- Job: hold one end of a beam with a moving glue head.
- Datum: inner face; y from the base's front, z from the bench.
- Side frame: up to z 109, M8 at y 435 and 475, z 32 and 66; 6 mm dowels at z 49.
- Beam end: z 429 to 555, M6 at y 462 and 482, z 437 and 547; 4 mm dowels at y 457.5, z 450 and 534. End buffer: M4 at y 434, z 540. Cover: M3 at y 428.5, z 464, 520.
- Base: side 18 mm outboard, rear at y 490; both met flush. Rear panel: M4 at z 49, 98.
- An air tube (4 mm), mains cable (5) and earth wire (2.5) climb hidden to behind the beam. They come in through a notch in the side frame, y 434 to 454, open upward from z 82. A sheet cover on the inner face hides them: M3 at y 428 and 470, z 145, 265 and 400.
- Outside hangs a 2 kg control box: M4 at y 428 and 478, z 350; M3 at y 428 and 484, z 416.5.
- Load: 28 N sideways while accelerating, 300 N in a crash. Sway below 0.1 mm.
- 200 a year.

Sway sets the section. Between frame and beam 320 mm is free, and both ends are held. A 6061 plate 70 × 18 mm meets the base flush at side and rear.

The cables go in a groove in the inner face, 20 mm wide and 11 mm deep, which turns out to the rear behind the beam. Side by side they take 11.5 mm. The groove leaves 7 mm of wall and I ≈ 28,500 mm⁴, so 28 N sways the column 28 × 320³ / (12 × 69,000 × 28,500) ≈ 0.04 mm. A 300 N crash gives 48 N m at the ends, about 16 MPa.

All frame and beam screws enter from outside with sunk heads. At each joint one dowel has a round hole and the other a slot, so the angle is set and the distance cannot bind.

It is milled from a sawn block and powder-coated, with the joints masked. An earth screw goes into the rear edge, where the seat of its tag is masked too.

The part in FreeCAD (millimetres):

```python
"""Column left."""

import math

import FreeCAD as App
import Part
from FreeCAD import Vector


def both(a):
    return -a, a


def grid(us, vs):
    return [(u, v) for u in us for v in vs]


PITCH = {3: 0.5, 4: 0.7, 5: 0.8, 6: 1, 8: 1.25}  # ISO 261 coarse
TAP_DRILL = {3: 2.5, 4: 3.3, 5: 4.2, 6: 5, 8: 6.8}
CLEAR = {3: 3.4, 4: 4.5, 5: 5.5, 6: 6.6, 8: 9}  # ISO 273 medium
SINK = {3: (6.5, 3.4), 4: (8, 4.4), 5: (10, 5.4), 6: (11, 6.4), 8: (15, 8.4)}  # DIN 974 counterbores
LEAD_IN = 0.5
DOWEL = 4
DOWEL_DEEP = 10
DOWEL_SLOT = {4: (6, 8.5), 6: (8, 10.5)}  # length and depth, for the second dowel of a pair
DEPTH = 490
FOOT = 14
COLUMN_T, COLUMN_FRONT, COLUMN_TOP = 18, 420, 555
COLUMN_BOLTS, COLUMN_DOWELS = grid((435, 475), (32, 66)), grid((435, 475), [49])
REAR_SCREWS = (49, 98)
RAIL_V = 42
LEDGE = 7
BEAM_HALF, BEAM_SEATS = 63, 454
BEAM_Z = COLUMN_TOP - BEAM_HALF
BEAM_BOLTS, X_COVER_NUTS, X_BUFFER_AT = grid(both(55), (-8, -28)), grid(both(28), [25.5]), (48, 20)
BEAM_DOWELS = grid(both(RAIL_V), [-LEDGE / 2])
COLUMN_EARTH_AT = (7.5, 466)
DUCT_Y, DUCT_LOW, DUCT_TURN, DUCT_DEEP = (434, 454), 82, (500, 528), 11
DUCT_SCREWS = grid((428, 470), (145, 265, 400))
BASKET_LOW = 311
BASKET_H = 110
BAND = 9
BASKET_SCREWS, BAND_SCREWS = grid((428, 478), [350]), grid((428, 484), [BASKET_LOW + BASKET_H - BAND / 2])
X, Y = Vector(1, 0, 0), Vector(0, 1, 0)


def on_x(x, points):
    return [Vector(x, y, z) for y, z in points]


def on_y(y, points):
    return [Vector(x, y, z) for x, z in points]


def outline(corners):
    """A face in the YZ plane through square corners (y, z) or (y, z, radius)."""
    points = [Vector(0, c[0], c[1]) for c in corners]
    radii = [c[2] if len(c) > 2 else 0 for c in corners]
    bends = []
    for i, (at, radius) in enumerate(zip(points, radii)):
        before = (points[i - 1] - at).normalize() * radius
        after = (points[(i + 1) % len(points)] - at).normalize() * radius
        middle = at + (before + after) * (1 - math.sqrt(0.5))
        bends.append((at + before, middle, at + after))
    edges = []
    for i, (start, middle, end) in enumerate(bends):
        edges.append(Part.LineSegment(bends[i - 1][2], start).toShape())
        if radii[i]:
            edges.append(Part.Arc(start, middle, end).toShape())
    return Part.Face(Part.Wire(edges))


def holes(part, points, way, d, depth):
    return part.cut([Part.makeCylinder(d / 2, depth, p, way) for p in points])


def blind(part, points, way, d, depth):
    """Drilled holes that end in the drill's point."""
    part = holes(part, points, way, d, depth)
    return part.cut([Part.makeCone(d / 2, 0, 0.3 * d, p + way * depth, way) for p in points])


def tapped(part, points, way, size, depth):
    part = blind(part, points, way, TAP_DRILL[size], depth + 2 * PITCH[size])
    return holes(part, points, way, size, depth)


def counterbored(part, points, way, size, depth):
    part = holes(part, points, way, CLEAR[size], depth)
    return holes(part, points, way, *SINK[size])


def seats(part, points, way, d, depth):
    """Reamed or bored holes with a lead-in."""
    part = holes(part, points, way, d, depth)
    return part.cut([Part.makeCone(d / 2 + LEAD_IN, d / 2, LEAD_IN, p, way) for p in points])


def dowel_holes(part, points, way):
    part = blind(part, points, way, DOWEL, DOWEL_DEEP)
    return seats(part, points, way, DOWEL, DOWEL_DEEP)


def dowel_slot(part, pair, way, d=DOWEL):
    """A slot for the second of two dowels, in line with the first: it sets the angle and leaves their distance free."""
    first, second = pair
    length, depth = DOWEL_SLOT[d]
    along = (second - first).normalize()
    across = way.cross(along) * (d / 2)
    a, b = second + along * ((length - d) / 2), second - along * ((length - d) / 2)
    slot = Part.Face(Part.Wire([
        Part.LineSegment(a + across, b + across).toShape(),
        Part.Arc(b + across, second - along * (length / 2), b - across).toShape(),
        Part.LineSegment(b - across, a - across).toShape(),
        Part.Arc(a - across, second + along * (length / 2), a + across).toShape(),
    ]))
    part = part.cut(slot.extrude(way * depth))
    mouth = [e for e in part.Edges
             if abs((e.CenterOfMass - second).dot(way)) < 1e-4 and (e.CenterOfMass - second).Length < length / 2]
    return part.makeChamfer(LEAD_IN, mouth)


def beam_end(points):
    """Places (v, w) of the beam's section as (y, z) on a column."""
    return [(BEAM_SEATS - w, BEAM_Z + v) for v, w in points]


END_DOWELS, FRAME_DOWELS = on_x(0, beam_end(BEAM_DOWELS)), on_x(0, COLUMN_DOWELS)


def column(side):
    out, face = X * side, side * COLUMN_T
    part = Part.makeBox(COLUMN_T, DEPTH - COLUMN_FRONT, COLUMN_TOP - FOOT, Vector(min(0, face), COLUMN_FRONT, FOOT))
    duct = outline([(DUCT_Y[0], DUCT_LOW, 7), (DUCT_Y[1], DUCT_LOW, 7), (DUCT_Y[1], DUCT_TURN[0], 7),
                    (DEPTH, DUCT_TURN[0]), (DEPTH, DUCT_TURN[1]), (DUCT_Y[0], DUCT_TURN[1], 7)])
    part = part.cut(duct.extrude(out * DUCT_DEEP))
    for points, size in ((COLUMN_BOLTS, 8), (beam_end(BEAM_BOLTS), 6), (beam_end(X_COVER_NUTS), 3)):
        part = counterbored(part, on_x(face, points), -out, size, COLUMN_T)
    part = dowel_slot(part, FRAME_DOWELS, out, 6)
    part = seats(part, on_x(face, COLUMN_DOWELS), -out, 6, COLUMN_T)
    part = dowel_holes(part, END_DOWELS[:1], out)
    part = dowel_slot(part, END_DOWELS, out)
    part = tapped(part, on_x(0, DUCT_SCREWS), out, 3, 8)
    part = tapped(part, on_x(0, beam_end([X_BUFFER_AT])), out, 4, 8)
    return tapped(part, on_y(DEPTH, grid([face / 2], REAR_SCREWS)), -Y, 4, 8)


p = column(-1)
p = tapped(p, on_x(-COLUMN_T, BASKET_SCREWS), X, 4, 10)
p = tapped(p, on_x(-COLUMN_T, BAND_SCREWS), X, 3, 8)
p = tapped(p, [Vector(-COLUMN_EARTH_AT[0], DEPTH, COLUMN_EARTH_AT[1])], -Y, 4, 8)

result = p.removeSplitter()
Part.show(result)
```
